A wheel's ball bearing has to be held on the end of a standing axle, and this small piece does it.

- The bearing's inner ring has a 20 mm bore and is 28.6 mm across at its face. Whatever lies outside that turns with the wheel and must not be touched.
- The axle's end lies 0.5 mm inside the ring's face and has an M8 thread. The screw's button head is 14 mm across.
- The screw is tightened fully and clamps the whole row of rings and spacers.
- The wheel pushes outwards with up to 370 N in a bend.
- 600 a year, for dry indoor vehicles.

A standard M8 washer, 16 across, would drop into the ring's 20 mm bore, and the wide kind, 24 across, is only 2 thick, so this one is made. At 26 mm outside it bears on the ring from 20 to 26 and stays 1.3 mm inside the ring's edge, clear of everything that turns.

The screw presses near the middle and the ring holds at the rim, so the washer is bent like a dish. The screw's own tension is far more than the wheel's 370 N. It is therefore 4 mm thick, where the standard washer has 1.6. The hole is 9, normal clearance for M8, and the outer rim has a 0.5 chamfer.

It is turned from free-cutting bar, parted off, faced so both sides are parallel, and blackened.

The model, in FreeCAD:

```python
"""Axle washer."""

import FreeCAD as App
import Part
from FreeCAD import Vector

CLEAR = {3: 3.4, 4: 4.5, 5: 5.5, 6: 6.6, 8: 9, 10: 11}  # ISO 273 clearance holes
LEAD_IN = 0.5
SPACER_D = 26
END_WASHER_T = 4

d = SPACER_D

# half the section, revolved about z
section = Part.makePolygon([
    Vector(CLEAR[8] / 2, 0, 0),
    Vector(d / 2, 0, 0),
    Vector(d / 2, 0, END_WASHER_T - LEAD_IN),
    Vector(d / 2 - LEAD_IN, 0, END_WASHER_T),
    Vector(CLEAR[8] / 2, 0, END_WASHER_T),
    Vector(CLEAR[8] / 2, 0, 0),
])
washer = Part.Face(section).revolve(Vector(0, 0, 0), Vector(0, 0, 1), 360)

result = washer
Part.show(result)
```
